- Carries a fire-hose coupling behind a ball valve at the back of a tracked robot.
- Valve and coupling both have G2 female threads, 18 mm deep, with a flat gasket at the bottom: 56 x 50 mm, 1.6 mm thick when squeezed. The gaskets must stop both joints.
- The coupling's face must stand at least 90 mm from the valve's, so that a gloved hand reaches its release sleeve behind the tracks.
- Bore 50 mm, water at 10 bar.
- Hose pull: 900 N, up to 27 degrees off the axis, 66 mm beyond the coupling's face.
- Tightened with a DIN 1810 B hook spanner with an 8 mm pin.
- Outside diameter up to 110 mm. Wet, knocked about. 120 a year.

Reach sets the length: 102 mm between shoulders puts the coupling 106 mm behind the valve, with 2 mm left open at each joint. The G2 ends are 18.4 mm long, so they meet the gaskets before the shoulders touch.

It is turned from thick 6061 tube, half from each end, and anodised. The weakest section is the thread relief next to the valve, 56 mm outside and 50 mm inside. The sideways pull bends it with about 71 N m, or 11 MPa, and thrust and straight pull add 7 MPa.

The outside is stepped between 84 and 102 mm. Its middle crest, 100 mm across, has four holes for the spanner, 8 mm wide and 6 mm deep. They leave 19 mm of metal over the bore, so they can't leak. The price of this thick body is about 1.5 kg, far more than strength needs.

The model, in CadQuery:

```python
"""Coupling barrel."""

import cadquery as cq

WATER_D = 50
G2 = 59.6
G2_L = 18
G2_GAP = 1.6
G2_STAND = 2
STUB_L = G2_L - G2_GAP + G2_STAND
BARREL_L = 102
BARREL_STEPS = [(42, 14), (48, 32), (44, 43), (50, 68), (46, 79), (51, BARREL_L)]  # radius, and where it ends
SPANNER_HOLES, SPANNER_HOLE = 4, (8, 6)  # in the middle crest, for a DIN 1810 B hook spanner
RELIEF_D = 56
RELIEF_W = 4
CHAMFER = 1.5


def stub(z, way):
    """G2 male, ISO 228, on a shoulder at z; the joint stops on the flat gasket at its end face, not on the shoulder."""
    return [(RELIEF_D / 2, z), (RELIEF_D / 2, z + way * RELIEF_W), (G2 / 2, z + way * RELIEF_W),
            (G2 / 2, z + way * (STUB_L - CHAMFER)), (G2 / 2 - CHAMFER, z + way * STUB_L),
            (WATER_D / 2, z + way * STUB_L)]


def barrel_blank():
    """The stepped tail between valve and hose coupling: G2 male at both ends, ISO 228."""
    skin, start = [], 0
    for k, (r, end) in enumerate(BARREL_STEPS):
        crest = k % 2
        skin += [(r - CHAMFER, start), (r, start + CHAMFER)] if crest or k == 0 else [(r, start)]
        skin += [(r, end - CHAMFER), (r - CHAMFER, end)] if crest else [(r, end)]
        start = end
    return (
        cq.Workplane("XZ")
        .polyline(stub(0, -1)[::-1] + skin + stub(BARREL_L, 1))
        .close()
        .revolve(360, (0, 0, 0), (0, 1, 0))
    )


def spanner_holes():
    (_, start), (radius, end) = BARREL_STEPS[2:4]
    diameter, depth = SPANNER_HOLE
    hole = cq.Workplane("YZ", origin=(radius, 0, (start + end) / 2)).circle(diameter / 2).extrude(-depth)
    return [hole.rotate((0, 0, 0), (0, 0, 1), 360 * (k + 0.5) / SPANNER_HOLES) for k in range(SPANNER_HOLES)]


result = barrel_blank()
for hole in spanner_holes():
    result = result.cut(hole)
```
